In a 1 kW, 13.56 MHz matching box, four conductors meet at the fixed end of a vacuum capacitor. One part must join them. Positions are from the centre of the capacitor's end face: x into the capacitor, y up from the base, z towards the RF socket.
- Capacitor: four M4 threads on a 44 mm circle, on the y and z axes. An insulating plate, reaching 32 mm up and 36 mm to each side, is screwed on over the joint.
- Main coil: flat end with an M4 eye at (14.5, 41, -37.5), resting from above; 22.4 A. It is screwed on from above, with no access below.
- Input rod: flat end with an M3 eye at (10.5, 9.2, 59), resting from above; 4.5 A.
- Shunt coil: flat end with an M3 eye at y 38, z -15, lying against the outer side; 1.5 A.
- Capacitors vary by 1.5 mm either way in length, which shifts this end against the rod.
- Air up to 60 °C, all-day running. 400 a year.

Four conductors at different heights are joined by one piece of 1.5 mm copper, laser cut, folded and silver plated. That avoids extra joints in a path where 10 milliohm would cost 22.4² × 0.01 = 5 W.

At 13.56 MHz the current runs in about 0.02 mm of surface, so width matters and thickness only gives stiffness. The arm to the coil is 20 mm wide for 22.4 A; the tab for the rod, with 4.5 A, is 14 mm. A 56 mm disc covers the capacitor's end and leaves 6 mm of copper outside the screw circle.

Sheet this thin holds only two M4 or three M3 threads. The coil tab and the shunt arm are therefore pierced for press nuts, which also lets the coil be screwed on from above. The rod's tab has a slot 3.4 mm wide with 3 mm of travel along the capacitor, which takes up its length tolerance. Folds have an inside radius of one thickness.

The part in FreeCAD (millimetres):

```python
"""Load strap.

The origin is on the capacitor's axis at the strap's outer face, 1.5 mm outside the capacitor's end face,
so each x on the strap is 1.5 mm more than one measured from that end face.
The constants give places in the case, where this origin is at LOAD_STRAP_AT.
"""

import FreeCAD as App
import Part
from FreeCAD import Vector
from math import sqrt

X, Y = Vector(1, 0, 0), Vector(0, 1, 0)
CLEAR = {2: 2.4, 3: 3.4, 4: 4.5, 5: 5.5, 6: 6.6}
CLINCH_HOLE = {3: 4.2, 4: 5.4, 5: 6.4}
HEIGHT = 340
SHEET = 2
REAR = 3
TOP = REAR + HEIGHT
HF_JACK = (171, 58)
JACK_Z = TOP - 12
LOAD_Z, TUNE_Z = 242, 79
END_X = 54
DRIVE_X = 180
AXIS_Y = 48
CAP_PCD = 44
CAP_FLOAT = 3  # the slot in the rod's tab takes a capacitor that is 1.5 long or short
END_PLATE = (72, 12)
EARTH_PLATE = (64, 8)
STRAP, STRAP_DISC, TAB, SMALL_TAB = 1.5, 56, 20, 14
STRAP_X = END_X + END_PLATE[1] / 2
LOAD_END = DRIVE_X - EARTH_PLATE[1] / 2
TUBE_WALL = 1
COIL_R = 30
COIL_TAIL = 52
COIL_EYE = 8
COIL = Vector(76, 60, (LOAD_Z + TUNE_Z) / 2)
COIL_IN = COIL + Vector(0, COIL_R, COIL_TAIL - COIL_EYE)
SHUNT_R = 15
SHUNT_Y = 102
SHUNT_TAILS = (21, 34)
SHUNT_EYE = 5
SHUNT_LAPS = [Vector(x, SHUNT_Y - tail + SHUNT_EYE, LOAD_Z + s * SHUNT_R)
              for x, tail, s in zip((STRAP_X, LOAD_END + EARTH_PLATE[1]), SHUNT_TAILS, (-1, 1))]
ROD = 4
ROD_DROP = 30
ROD_REACH = 104
ROD_EYE = 5


def block(x, y, z):
    return Part.makeBox(x[1] - x[0], y[1] - y[0], z[1] - z[0], Vector(x[0], y[0], z[0]))


def holes(d, way, points, depth=SHEET):
    return [Part.makeCylinder(d / 2, 2 * depth, p - way * depth, way) for p in points]


def fold(edge, out, up, length, height, t):
    """A bend at an inside radius of one thickness, and its leg; edge is the middle of the sharp outside corner."""
    side = out.cross(up)

    def at(a, b):
        return edge + out * a + up * b - side * (length / 2)

    def bend(r):
        return at(-2 * t + r / sqrt(2), 2 * t - r / sqrt(2))

    section = Part.Wire([
        Part.Arc(at(-2 * t, 0), bend(2 * t), at(0, 2 * t)).toShape(),
        Part.LineSegment(at(0, 2 * t), at(0, height)).toShape(),
        Part.LineSegment(at(0, height), at(-t, height)).toShape(),
        Part.LineSegment(at(-t, height), at(-t, 2 * t)).toShape(),
        Part.Arc(at(-t, 2 * t), bend(t), at(-2 * t, t)).toShape(),
        Part.LineSegment(at(-2 * t, t), at(-2 * t, 0)).toShape(),
    ])
    return Part.Face(section).extrude(side * length)


def around(size):
    return -size / 2, size / 2


def pair(centre, span):
    return [(centre[0], centre[1] + s) for s in around(span)]


# Both as (z, y); strap_web reads them as (y, z), which changes nothing, as all four holes are alike.
CAP_HOLD = [(s, 0) for s in around(CAP_PCD)]  # these screws, on the z axis, hold a capacitor to its plate
CAP_LAP = pair((0, 0), CAP_PCD)  # these, on the y axis, clamp the strap metal to metal, clear of the plastic


def strap_web(*arms):
    """A disc for a capacitor's end, with rectangular arms given as (y from, y to), (z from, z to)."""
    disc = Part.makeCylinder(STRAP_DISC / 2, STRAP, Vector(0, 0, 0), X)
    web = disc.multiFuse([block((0, STRAP), y, z) for y, z in arms]).removeSplitter()
    return web.cut(holes(CLEAR[4], X, [Vector(0, y, z) for y, z in CAP_HOLD + CAP_LAP]))


def strap_tab(strap, eye, hole, travel=0, wide=TAB):
    """A tab at the end of an arm, folded toward its screw, which has a slot if it needs travel."""
    x, y, z = eye
    strap = strap.cut(block((0, STRAP), (y - 2 * STRAP, y), (z - wide / 2, z + wide / 2)))
    tab = fold(Vector(0, y, z), Y, X, wide, x + 7 + travel / 2, STRAP)
    if travel:
        ends = [x + s for s in around(travel)]
        cuts = holes(hole, Y, [Vector(end, y, z) for end in ends], STRAP)
        cuts.append(block(ends, (y - STRAP, y + STRAP), (z - hole / 2, z + hole / 2)))
    else:
        cuts = holes(hole, Y, [eye], STRAP)
    for c in cuts:
        tab = tab.cut(c)
    return strap.fuse(tab).removeSplitter()


LOAD_STRAP_AT = Vector(STRAP_X, AXIS_Y, LOAD_Z)
ROD_LAP = Vector(HF_JACK[0] - ROD_REACH + ROD_EYE, HF_JACK[1] - 0.2 * ROD, JACK_Z - ROD_DROP)

coil, rod = COIL_IN - Y * TUBE_WALL - LOAD_STRAP_AT, ROD_LAP - LOAD_STRAP_AT
shunt = SHUNT_LAPS[0] - LOAD_STRAP_AT
across = [rod.z + s for s in around(SMALL_TAB)]
strap = strap_web((around(TAB), (coil.z - TAB / 2, 0)), ((0, coil.y), (coil.z - TAB / 2, coil.z + TAB / 2)),
                  ((-15, 3), (0, across[1])), ((0, rod.y), across),
                  ((0, shunt.y + 6), (shunt.z - 6, shunt.z + 6)))
strap = strap.cut(holes(CLINCH_HOLE[3], X, [shunt]))
strap = strap_tab(strap, coil, CLINCH_HOLE[4])
strap = strap_tab(strap, rod, CLEAR[3], CAP_FLOAT, SMALL_TAB)

result = strap
Part.show(result)
```
